A power resistor is built from fifteen wound elements. This is the insulating former that carries the wire of one.

Requirements:
- 19.3 m of bare 1.7 mm nichrome wire in one open layer: 73 active turns at a 7 mm lead. Hot turns must not wander or touch.
- At each end a steel band, 1.21 mm thick and 28 mm wide, is drawn tight round the former. The wire runs onto it without a step and is welded there.
- Length 576 mm, between two insulators that bear on the end faces. Their spigots, 68 mm in diameter and 14 mm long, enter the former with play for fired sizes. An M10 rod passes along the axis.
- Axial clamping by a spring: 275 N.
- A fault may heat the wire from cold to 425 °C, the rated limit, at 930 W. A heat run must still prove that it gets no hotter.
- Outdoor air, under a roof.
- 4,500 a year.

A fault heats this former suddenly from cold, so it is cordierite, which expands little and stands thermal shock. It is slip-cast as a tube and used as fired.

The wire sets the diameter. 19.3 m over 73 turns is 264.6 mm a turn, which puts the wire's centre on 84.2 mm and the groove's floor on 82.5 mm.

The helical groove is 0.8 mm deep. Hot, a turn grows by about 84.2 × 14 × 10⁻⁶ × 400, or 0.5 mm in diameter, so even a slack turn stays in it. The groove widens outward and lets the wire drop in.

At each end the tube steps down to 80.1 mm. A 1.21 mm band there lies flush with the groove's floor, and the wire passes onto it level. Each seat is 32.5 mm long, so the band stops 4.5 mm short of the end face.

The 70 mm bore gives the spigots 1 mm of play all round. The wall is 5 mm at the seats, where 275 N over 1,188 mm² is only 0.23 MPa.

The model, in build123d:

```python
"""Element core."""

from build123d import *

CORE_D, CORE_BORE, CORE_L, CORE_RIB = 82.5, 70, 576, 0.8
TURNS = 75
LEAD = 7
BAND_T = 1.21
BAND_Z, SEAT_D = (TURNS / 2 - 1) * LEAD, CORE_D - 2 * BAND_T
CUT = Mode.SUBTRACT

with BuildPart() as p:
    Cylinder(CORE_D / 2 + CORE_RIB, 2 * BAND_Z)
    with BuildSketch(Plane.XZ):  # the groove that keeps the hot turns apart
        with Locations((CORE_D / 2, 0)):
            Polygon((0, -0.6), (1, -1.2), (1, 1.2), (0, 0.6), align=None)
    groove = sweep(path=Edge.make_helix(LEAD, LEAD, CORE_D / 2), is_frenet=True, mode=Mode.PRIVATE)
    with Locations([(0, 0, (k - TURNS / 2) * LEAD) for k in range(TURNS)]):
        add(groove, mode=CUT)
    Cylinder(SEAT_D / 2, CORE_L)  # seats that bring the bands flush
    Hole(CORE_BORE / 2)

result = p.part
```
